- What it does: covers the mode lights and frames the mode button on a drone's back. Unlit lights should hardly show, and dust must stay out.
- Datum: the aircraft's middle on the ground; y aft, z up.
- Opening in the shell: 20.8 x 27, corners 2.7, centre y −29.3, with a ledge 0.75 under the surface.
- Surface to continue: z 48.1 at y −48, 48.5 at −34, 47.9 at −17, arched 0.6 across 25.6 mm.
- Button: 10 x 4.8, corners 1.6, at y −38.9, moving freely.
- Lights below: six at x 0 and ±5.6, y −25.7 and −31.4; four from x −1.9 at 2.45 pitch, y −19.7; one status light at x −4.9, y −19.7.
- Light mask underneath: solid between the lights, but for a free 2.1 hole at x 2.8, y −28.55.
- 500,000 a year. The outer face and edges are in plain sight.

Separate light windows would need seals, so the panel stays one closed skin and the lights shine through it. It is 0.75 mm thick, to lie flush on its ledge. Over each light a shallow recess in the outer face thins it to 0.6 mm, which also marks the light's place. Light-coloured PA6 lets enough through at that thickness; brightness in sunlight is to be tested.

The panel is 0.1 mm smaller than its opening all round and is bonded to the ledge. The button has 0.15 mm of play on each side.

Injection moulding leaves a gate mark, and here the face and all edges show. The gate therefore sits underneath, on a pip 1.3 mm across. The pip stands in the mask's free hole between four lights, so it needs no careful trimming.

The model, in build123d:

```python
"""Panel."""

import math
from functools import cache
from build123d import *

WALL = 0.75
DRAFT = 1
SEAM = 31  # where upper shell and lower frame meet
SPINE = [(-67, 38, 11.9, 1.6), (-63, 43, 12.2, 1.7), (-57, 46.4, 12.5, 1.7), (-48, 48.1, 12.7, 1.7), (-34, 48.5, 12.8, 1.7), (-17, 47.9, 12.9, 1.6),
         (0, 46.6, 12.8, 1.45), (16, 44.9, 12.3, 1.25), (32, 42.8, 11.7, 1.08), (46, 40.6, 11, 0.92), (61, 37.7, 10.1, 0.72)]
CROWN = 0.6
PANEL_W, PANEL_L, PANEL_R, PANEL_Y = 20.6, 26.8, 2.6, -29.3
PLAY = 0.15
MODE_BUTTON = (10, 4.8, -38.9, 45.6)  # width, length, y, and a height that the panel doesn't use
BUTTON_R = 1.6
LEVEL_Y, LEVEL_PITCH = -19.7, 2.45
LEVEL_LIGHTS = [(-1.9 + k * LEVEL_PITCH, LEVEL_Y) for k in range(4)]
STATUS_LIGHT = (-4.9, LEVEL_Y)
MODE_LIGHTS = [(x, y) for y in (-25.7, -31.4) for x in (-5.6, 0, 5.6)]
LIGHT_SKIN = 0.6  # the lights shine through the closed panel where it is thinned to this
PANEL_GATE = (2.8, -28.55)
PIP_D = 1.3
PIP_Z = 46.5
PANEL_BOARD_Z = 41.6


def level(z):
    return Plane.XY.offset(z)


def pads(width, length, radius, places, z0, z1, taper=DRAFT):
    """Rounded blocks, or round posts if length is None, that narrow from z0 toward z1."""
    with BuildPart() as part:
        with BuildSketch(level(z0)):
            with Locations(*places):
                Circle(width / 2) if length is None else RectangleRounded(width, length, radius) if radius else Rectangle(width, length)
        extrude(amount=z1 - z0, taper=taper)
    return part.part


def posts(diameter, places, z0, z1, taper=DRAFT):
    return pads(diameter, None, 0, places, z0, z1, taper)


def roof_section(y, top, flat, steep, wall, slope):
    k, soft = math.hypot(1, slope), 0.6
    x, z, low = flat - wall * (math.hypot(k, steep) - k) / steep, top - CROWN - wall * k, SEAM - 3 - wall
    start, end, foot = (x - soft, z + soft / 10), (x + soft / 2, z - soft / 2 * steep), (x + (z - low) / steep, low)
    at = lambda p, s: (s * p[0], y, p[1])
    edges = [Edge.make_three_point_arc(at(start, -1), (0, y, z + CROWN), at(start, 1)), Edge.make_line(at(foot, 1), at(foot, -1))]
    for s in (1, -1):
        edges += [Edge.make_bezier(at(start, s), at((x, z), s), at(end, s)), Edge.make_line(at(end, s), at(foot, s))]
    return Wire(edges)


@cache
def roof(wall):
    """All that lies a wall's thickness under the back and the shoulders."""
    near = [(SPINE[max(k - 1, 0)], SPINE[min(k + 1, len(SPINE) - 1)]) for k in range(len(SPINE))]
    return Solid.make_loft([roof_section(*row, wall, (b[1] - a[1]) / (b[0] - a[0])) for row, (a, b) in zip(SPINE, near)])


def button_hole(button, grow, z0, z1, taper):
    width, length, y, _ = button
    return pads(width + 2 * grow, length + 2 * grow, BUTTON_R + grow, [(0, y)], z0, z1, taper)


def panel_block(grow):
    return pads(PANEL_W + 2 * grow, PANEL_L + 2 * grow, PANEL_R + grow, [(0, PANEL_Y)], PANEL_BOARD_Z, 50, 0)


with BuildPart() as windows:  # of the level, status and mode lights
    with BuildSketch(level(PANEL_BOARD_Z)):
        with Locations(*LEVEL_LIGHTS):
            Circle(0.5)
        with Locations(STATUS_LIGHT):
            SlotOverall(1.9, 1.1)
        with Locations(*MODE_LIGHTS):
            Circle(0.65)
    extrude(amount=10)
    add(roof(WALL - LIGHT_SKIN), mode=Mode.SUBTRACT)
with BuildPart() as under:
    add(roof(WALL))
    add(posts(PIP_D, [PANEL_GATE], PIP_Z, 50, -DRAFT), mode=Mode.SUBTRACT)
with BuildPart() as panel:
    add(panel_block(0))
    add(roof(0), mode=Mode.INTERSECT)
    add(under.part, mode=Mode.SUBTRACT)
    add([button_hole(MODE_BUTTON, PLAY, PANEL_BOARD_Z, 50, 0), windows.part], mode=Mode.SUBTRACT)

result = panel.part
```
